- Braces the two uprights of a serving robot's tray column against its deck.
- Datum: deck top, midway between the uprights; y rearward, z up, mm.
- Uprights: aluminium, 40 wide and 20 deep, centred at x ±60, y 0, standing on the deck. Their outer faces are at x ±80, with 5 mm walls that can be tapped.
- Deck: 5 mm steel, can be tapped. M6 screws into posts below pass through it at x ±54, y 60.
- A harness hole of 34 at x 0, y 66 must stay open.
- Room: a motor driver begins at y 117. A cover hangs 65 above the deck from y 80 rearward, rising evenly to 110 at y 10.
- Load: 10 kg on the rear edge of a cantilevered tray bends the column rearward with 43 N m.
- 2,000 a year, indoors.

A single screw up into each upright has only 10 mm of lever against 43 N m, so the uprights need holding higher up. I fold one channel from 3 mm steel, its cheeks flat against the uprights' outer faces. Laser cutting and two bends need no tooling.

Each cheek has two M5 screws, 27 and 85 above the deck. Over that 58 mm the moment makes 43 / 2 / 0.058 = 370 N a screw, easy for M5.

The base reaches 108 rearward, short of the driver. Four M5 screws hold it to the deck, and the two M6 post screws clamp it as well, so load passes straight into the posts. The front pair of M5 sees about 43 / 2 / 0.082 = 260 N each, even without the M6 screws.

The cheeks slope from 99 high at the uprights to 26 at the rear, under the cover. Zinc plating suits the dry interior.

CAD program (build123d, mm):

```python
"""Column foot. A channel whose cheeks brace the uprights against the deck.

Drawn where it stands in the robot: the brief's datum lies at x 0, y -218, z 201."""

import math
from build123d import *

WALL = 3  # room for the cover on the uprights' rear faces
FAR = 320  # reaches past the part on both sides
M5_CLEAR = 5.5
M6_CLEAR = 6.6
COLUMN_FACE = -205
DECK_Z = 196
DECK_T = 5
DECK_TOP = DECK_Z + DECK_T
RAIL_W = 40
RAIL_D = 20
RAIL_X = 60
UPRIGHT_Y = COLUMN_FACE - WALL - RAIL_D / 2
UPRIGHT_FRONT, UPRIGHT_BACK = UPRIGHT_Y - RAIL_D / 2, UPRIGHT_Y + RAIL_D / 2
POST_X, POST_Y = 54, {-1: -158, 1: 152}
X = Vector(1, 0, 0)
Z = Vector(0, 0, 1)
SIDES = (-1, 1)


def outline(*runs, place):
    """A closed wire: a pair is a corner, a list of pairs is a smooth curve."""
    runs = [[place(*p) for p in run] if isinstance(run, list) else [place(*run)] for run in runs]
    edges = []
    for run, following in zip(runs, runs[1:] + runs[:1]):
        edges += [Edge.make_spline(run)] if len(run) > 1 else []
        edges += [Edge.make_line(run[-1], following[0])] if (run[-1] - following[0]).length > 1e-6 else []
    return Wire(edges)


def side_cut(*runs):
    """A side view (y, z), drawn right through the robot."""
    return Solid.extrude(Face(outline(*runs, place=lambda y, z: Vector(-FAR, y, z))), X * 2 * FAR)


def peg(at, way, d, length, draft=0.0):
    """A cylinder from at along way; with draft it widens as it goes."""
    plane = Plane(Vector(at), z_dir=Vector(way))
    return Solid.make_cone(d / 2, d / 2 + length * math.tan(math.radians(draft)), length, plane) if draft else Solid.make_cylinder(d / 2, length, plane)


PLATE = 3  # loaded brackets
WHEEL_Y = -39
FOOT_Y, FOOT_SIDE_SCREWS, FOOT_TOP = (-204, -110), (228, 286), 300
FOOT_SEATS = [(s * RAIL_X, y) for y in (-122, -192) for s in SIDES]
DECK_WAYS = [(0, -152, 34), (0, 196, 26), (-92, WHEEL_Y + 12, 26), (92, WHEEL_Y + 12, 26)]  # x, y and size of the holes for the harness
POSTS = [(s * POST_X, POST_Y[way]) for way in SIDES for s in SIDES]


def folded(line, t, plane, width):
    """Sheet bent along line, its middle drawn in plane; the inside radius is the thickness."""
    points = [Vector(p) for p in line]
    ways = [(q - p).normalized() for p, q in zip(points, points[1:])]
    mitres = [Z.cross(a + b) / (1 + a.dot(b)) * t / 2 for a, b in zip(ways[:1] + ways, ways + ways[-1:])]
    face = Face(Wire.make_polygon([p + m for p, m in zip(points, mitres)] + [p - m for p, m in zip(points, mitres)][::-1]))
    for p, m, a, b in zip(points[1:], mitres[1:], ways, ways[1:]):
        for side in SIDES:
            corner = min(face.vertices(), key=lambda v: (Vector(v) - p - m * side).length)
            face = face.fillet_2d(t if side * a.cross(b).Z > 0 else 2 * t, [corner])
    return Solid.extrude(plane.offset(-width / 2) * face, plane.z_dir * width)


def holes(points, d, z0, z1):
    return [peg((x, y, z0), Z, d, z1 - z0) for x, y in points]


FOOT_X = RAIL_X + RAIL_W / 2

x, z, knee = FOOT_X + PLATE / 2, DECK_TOP + PLATE / 2, DECK_TOP + 4 * PLATE
with BuildPart() as foot:
    add(folded([(-x, FOOT_TOP + 1), (-x, z), (x, z), (x, FOOT_TOP + 1)], PLATE, Plane.XZ.offset(170), 140))
    add(side_cut((FOOT_Y[0], DECK_Z), (FOOT_Y[1], DECK_Z), (FOOT_Y[1], knee + 14), (UPRIGHT_BACK + 6, FOOT_TOP), (UPRIGHT_FRONT, FOOT_TOP), (UPRIGHT_FRONT, knee + 4), (FOOT_Y[0], knee + 4)), mode=Mode.INTERSECT)
    add(holes(POSTS[:2], M6_CLEAR, DECK_Z, knee) + holes(FOOT_SEATS, M5_CLEAR, DECK_Z, knee) + holes([DECK_WAYS[0][:2]], DECK_WAYS[0][2], DECK_Z, knee), mode=Mode.SUBTRACT)
    add([peg((-FAR, UPRIGHT_Y, z), X, M5_CLEAR, 2 * FAR) for z in FOOT_SIDE_SCREWS], mode=Mode.SUBTRACT)

result = foot.part
```
